This member runs front to back under a stone-setting machine's table and holds the right side of a belt axis. It lies on two cross rails 100 mm below the table's underside, centred at y −165 and 505, each 100 wide. With z down from that underside, both side faces take 38 mm bearing cartridges at y 615, z 64, with M4 screws 27 either side. The outer face takes M5 tensioner screws (y −257, −283; z 55, 73), M4 guard posts (y −185, 575; z 56, 72), M3 switches (y −90, 388; z 42) and M4 clips (y 20, 300; z 84); the inner face an M5 motor plate (y 573, 657; z 22, 82) and M4 clips (y 0, 320; z 70); the underside one at y 260. Welded to it are a 3 mm cap at each end, ties and table brackets, and on the outer face the axis's rail pad (y −184 to 464; z 12 to 32). Someone leaning on the table's front edge (y −720) may load it with 800 N. Indoors, 200 a year.

The height is given: 100 mm between rails and table. A rectangular tube fills it and offers flat faces for everything that bolts on. I take S235, 80 wide with a 5 mm wall, sawn to 1,375 mm so that it reaches from y −700 to 675, almost to the front edge.

Leaning is no problem. The lever from the front rail's edge at y −215 is 505 mm, so 800 N gives 404 N m ÷ 46,000 mm³ = 9 MPa. The wall is thick for the threads instead: 5 mm holds six turns of M5, so tensioner and motor plate need no nuts inside a closed tube.

The two 38 mm holes face each other on one line, and the cartridges locate in them. These holes are bored, and all threads drilled and tapped, after the tube is welded in, because welding would shift them. A 5.5 mm hole near the front of the top wall vents the tube.

CAD program (FreeCAD, mm):

```python
"""Right bearer. x and z count from the middle of the tube's section, 50 below the table's underside, with z up and the outer face toward +x; y is the machine's."""

import FreeCAD as App
import Part
from FreeCAD import Vector

X, Z = Vector(1, 0, 0), Vector(0, 0, 1)
CLEAR = {3: 3.4, 4: 4.5, 5: 5.5, 6: 6.6, 8: 9, 10: 11}  # ISO 273 clearance holes
TABLE_Z, TABLE_T = 800, 18  # height above the floor
UNDER = TABLE_Z - TABLE_T
WALL = 5
TUBE_R = 8
BEARER_W, BEARER_H, BEARER_Y, BEARER_VENT = 80, 100, (-700, 675), (28, -570)
BEARER_Z = UNDER - BEARER_H / 2
IDLER_SLOT_X = -32
IDLER_BOLT_Y = 9
LUG_X = -58
Y_RANGE = (-150, 300)
BLADE_Y = 65
SHAFT_Y = 615
SHAFT_Z = 718
Y_CENTRES = 840
CARTRIDGE_D = 38
CARTRIDGE_HOLES = 27
MOTOR_PLATE_BOLTS = ((-42, 42), (-18, 42))
Y_SWITCH_Y = (BLADE_Y + Y_RANGE[0] - 5, BLADE_Y + Y_RANGE[1] + 23)
Y_SWITCH_Z = 740
PULLEY_GUARD_POSTS = (40, (-8, 8))
LOOP_CLIP_Y = 260
BEARER_CLIPS = ((0, 320), 712)
SWITCH_CLIPS = ((20, 300), 698)


def both(size):
    return (-size, size)


def grid(xs, ys, zs):
    """Every point that the listed x, y and z values give."""
    return [Vector(x, y, z) for x in xs for y in ys for z in zs]


def around(middle, offsets):
    return [middle + o for o in offsets]


def holes(points, way, d, depth):
    """Holes that start at the points."""
    return [Part.makeCylinder(d / 2, depth, p, way) for p in points]


def bar(w, h, r, y):
    """A bar along y with its long edges rounded."""
    length = y[1] - y[0]
    box = Part.makeBox(w, length, h, Vector(-w / 2, y[0], -h / 2))
    return box.makeFillet(r, [e for e in box.Edges if abs(e.Length - length) < 1e-6])


def tube(w, h, y, wall=WALL, r=TUBE_R):
    return bar(w, h, r, y).cut(bar(w - 2 * wall, h - 2 * wall, r - wall, y))


def bearer(side):
    """Carries the table and one side of the Y axis; side is 1 on the right."""
    face, inward, shaft, idler = side * BEARER_W / 2, X * -side, SHAFT_Z - BEARER_Z, SHAFT_Y - Y_CENTRES
    cuts = holes([Vector(side * BEARER_VENT[0], BEARER_VENT[1], BEARER_H / 2)], -Z, CLEAR[5], WALL)
    cuts += holes([Vector(face, SHAFT_Y, shaft)], inward, CARTRIDGE_D, WALL)
    cuts += holes([Vector(-face, SHAFT_Y, shaft)], -inward, CARTRIDGE_D if side > 0 else 20, WALL)
    cuts += holes(grid([face], around(SHAFT_Y, both(CARTRIDGE_HOLES)), [shaft]), inward, 4, WALL)
    cuts += holes(grid([face], around(idler, (IDLER_SLOT_X, LUG_X)), around(shaft, both(IDLER_BOLT_Y))), inward, 5, WALL)
    cuts += holes(grid([face], (idler + PULLEY_GUARD_POSTS[0], SHAFT_Y - PULLEY_GUARD_POSTS[0]), around(shaft, PULLEY_GUARD_POSTS[1])), inward, 4, WALL)
    return tube(BEARER_W, BEARER_H, BEARER_Y).cut(cuts)


cuts = holes(grid([-BEARER_W / 2], around(SHAFT_Y, MOTOR_PLATE_BOLTS[0]), around(SHAFT_Z - BEARER_Z, MOTOR_PLATE_BOLTS[1])), X, 5, WALL)
cuts += holes(grid([-BEARER_W / 2], around(SHAFT_Y, both(CARTRIDGE_HOLES)), [SHAFT_Z - BEARER_Z]), X, 4, WALL)
cuts += holes(grid([BEARER_W / 2], Y_SWITCH_Y, [Y_SWITCH_Z - BEARER_Z]), -X, 3, WALL)
cuts += holes(grid([BEARER_W / 2], SWITCH_CLIPS[0], [SWITCH_CLIPS[1] - BEARER_Z]), -X, 4, WALL)
cuts += holes(grid([-BEARER_W / 2], BEARER_CLIPS[0], [BEARER_CLIPS[1] - BEARER_Z]), X, 4, WALL)
cuts += holes([Vector(0, LOOP_CLIP_Y, -BEARER_H / 2)], Z, 4, WALL)
right = bearer(1).cut(cuts)

result = right
Part.show(result)
```
